- Left-hand side member of a welded machine cabinet, at the level of its front ledge. It ties the front of the frame to the back.
- Datum: the cabinet's outer front left corner; distances run rearward.
- At 0 it meets the front rail, a 50 mm square tube cut at 45 degrees, to form a flush corner.
- At 1,235 mm it butts against the flat face of a 50 mm square rear post.
- Lower posts end 50 mm below the ledge's sheet deck; the rail fills that height.
- From 408 to 458 mm a 50 mm square post stands on it and brings down up to 1,500 N. The post underneath is only 25 mm wide and supports the inner half.
- Indoors, painted after welding.
- 100 a year.

The rail has to close a mitred corner at one end and butt against a post at the other, so its two ends differ. I saw it from 50 mm square S235 tube, which welds readily and lies flush with the front rail. It is 1,235 mm long on its outer side, with one 45 degree cut and one square cut.

The wall is 2.5 mm. The post below supports only the inner half, so I let the inner wall carry everything: 1,500 N / (2.5 x 50 mm) = 12 MPa. That is low for this steel.

A closed tube also resists the twist from that offset support, which an open channel would do poorly. The rail needs no holes; everything that meets it is welded on.

The part in build123d (millimetres):

```python
"""Ledge rail, drawn upside down from the middle of its length and section: x runs rearward, y into the cabinet, z down; the front corner is at x = -617.5."""

from build123d import *

CUT = Mode.SUBTRACT
TUBE = 50
TUBE_WALL = 2.5
TUBE_R = 4
DEPTH = 1285
LEDGE_RAIL_L = DEPTH - TUBE


def outline(corners, plane=Plane.XY):
    """A sketch through corners (x, y) or (x, y, radius)."""
    with BuildSketch(plane) as sketch:
        Polygon(*[c[:2] for c in corners], align=None)
        for x, y, *radius in corners:
            if radius and radius[0]:
                fillet(sketch.vertices().sort_by_distance((x, y, 0))[0], radius[0])
    return sketch.sketch


def oblong(x0, x1, y0, y1, r=0):
    return [(x0, y0, r), (x1, y0, r), (x1, y1, r), (x0, y1, r)]


def centred(w, h, r=0, x=0, y=0):
    return oblong(x - w / 2, x + w / 2, y - h / 2, y + h / 2, r)


def prism(corners, start, end, plane=Plane.XY, mode=Mode.ADD):
    extrude(outline(corners, plane.offset(start)), amount=end - start, dir=plane.z_dir, mode=mode)


def tube(length, w=TUBE, h=TUBE, wall=TUBE_WALL, mitred=()):
    """Hollow section along x; the ends that are mitred have their long side at -y."""
    prism(centred(w, h, TUBE_R), -length / 2, length / 2, Plane.YZ)
    prism(centred(w - 2 * wall, h - 2 * wall, TUBE_R - wall), -length / 2, length / 2, Plane.YZ, CUT)
    for s in mitred:
        prism([(s * (length / 2 + 1), -w / 2 - 1), (s * (length / 2 + 1), w / 2 + 1), (s * (length / 2 - w - 1), w / 2 + 1)], -h, h, mode=CUT)


with BuildPart() as rail:
    tube(LEDGE_RAIL_L, mitred=[-1])

result = rail.part
```
